A drone's four arm sockets are held between two plates; this is the lower one, with its underside 24 mm below the arm axes. With y aft from the rotors' centre, the sockets centre on (±85.7, −230.2), turned 33° from x, and (±83.6, −116.4), turned 56°. Each has four M5 bolts, ±17 mm along and ±24 mm across its arm. M3 spacers hang below at (±24, −242), (±40, −142), (±30, −298), (±52, −298) and (±103, −168). Leads come from the arm ends, near (±65, −217) and (±70, −137), to a board underneath, and a 16 mm drain passes at (0, −263). A tank fills the space behind y −131, its slanting sides 36.5 mm from the rear arm axes. A rotor lifts 123 N, 741 mm from a rear socket's middle; the plates' mid-planes are 45 mm apart. Make 3,000 a year for wet outdoor use.

The rear arm's moment is 123 N × 0.741 m = 91 N m. As a couple over 45 mm it loads this plate with 2.0 kN in its own plane. Shared by four M5 bolts in 3 mm of metal, that presses on the holes with about 34 MPa, which 6061-T6 carries easily.

Everything lies flat, so the plate is laser cut, drilled, tapped and anodised. The ten M3 holes are tapped in the plate itself, so the spacers need no nuts between the sockets.

A central window lets the arm leads down to the board. The outline is cut square across the rear arms, then runs parallel to the tank's slanting sides about 6 mm away; its middle stops at y −138, 7 mm ahead of the tank. The nose reaches y −318 to carry the foremost spacers. The drain gets a 17 mm hole.

CAD program (OpenSCAD, mm):

```openscad
// Bottom plate. x and y count from the rotors' centre, but z from the plate's underside, 24 mm below the arm axes; ARM_Z is their height in the whole drone.

$fn = 96;

ROTOR = 498;
FRONT_ANGLE = 33;
REAR_ANGLE = 56;
CLEAR_M5 = 5.5;
TAP_D = 3;
BELLY_POSTS = [[52, -298], [103, -168]];
PLATE_T = 3;
SOCKET_BOLT = [17, 24];
PLATE_EDGE = [[92, -271, 6], [125, -220, 6], [125, -112, 6], [73, -78, 4], [32, -138, 6]];
BOTTOM_NOSE = [50, -318, 8];
PLATE_WINDOW = [[38, -235, 8], [72, -188, 8], [72, -148, 8]];
BEAM_X = 113;
DRAIN = [0, -263];
DRAIN_D = 16;
HUB_POSTS = [[24, -242], [40, -142]];
RADAR_Y = -298;
RADAR_SCREW = 30;

// The points and their mirror images across x = 0, in order round an outline.
function both(points) = concat(
    points,
    [for (i = [len(points) - 1 : -1 : 0]) [-points[i].x, points[i].y, points[i][2]]]
);

function unit(v) = v / norm(v);
function xy(p) = [p.x, p.y];

// The arc that rounds the corner at here, as points from the side of before to the side of after.
function corner_arc(before, here, after, r) =
    let (
        u = unit(before - here),
        v = unit(after - here),
        half = acos(u * v) / 2,
        centre = here + unit(u + v) * r / sin(half),
        start = here + u * r / tan(half) - centre,
        first = atan2(start.y, start.x),
        sweep = sign(u.y * v.x - u.x * v.y) * (180 - 2 * half),
        steps = ceil(abs(sweep) * $fn / 360)
    )
    [for (i = [0 : steps]) centre + r * [cos(first + sweep * i / steps), sin(first + sweep * i / steps)]];

// A closed outline through (x, y, corner radius).
module outline(corners) {
    n = len(corners);
    polygon([
        for (i = [0 : n - 1])
            each corner_arc(
                xy(corners[(i + n - 1) % n]),
                xy(corners[i]),
                xy(corners[(i + 1) % n]),
                corners[i][2]
            )
    ]);
}

// Where a socket's middle lies along its arm, so that one of its outer bolts comes at x = BEAM_X, where it also holds a beam on the upper plate.
function socket_x(angle) =
    -(ROTOR - BEAM_X + SOCKET_BOLT.y * sin(angle)) / cos(angle) - SOCKET_BOLT.x;

// Each pod's side in x and y, its turn, and its arm's angle.
PODS = [
    [-1, -1, 180 + FRONT_ANGLE, FRONT_ANGLE],
    [1, -1, -FRONT_ANGLE, FRONT_ANGLE],
    [1, 1, REAR_ANGLE, REAR_ANGLE],
    [-1, 1, 180 - REAR_ANGLE, REAR_ANGLE]
];
BOTTOM_TAPS = concat(HUB_POSTS, [[RADAR_SCREW, RADAR_Y]], BELLY_POSTS);

module frame_bolts() {
    for (pod = PODS)
        translate([pod.x * ROTOR, pod.y * ROTOR])
            rotate(pod[2])
                translate([socket_x(pod[3]), 0])
                    for (x = [-1, 1], y = [-1, 1])
                        translate([x * SOCKET_BOLT.x, y * SOCKET_BOLT.y])
                            circle(d = CLEAR_M5);
}

module taps() {
    for (side = [-1, 1], p = BOTTOM_TAPS)
        translate([side * p.x, p.y])
            circle(d = TAP_D);
}

linear_extrude(PLATE_T)
    difference() {
        outline(both(concat([BOTTOM_NOSE], PLATE_EDGE)));
        outline(both(PLATE_WINDOW));
        frame_bolts();
        taps();
        translate(DRAIN)
            circle(d = DRAIN_D + 1);
    }
```
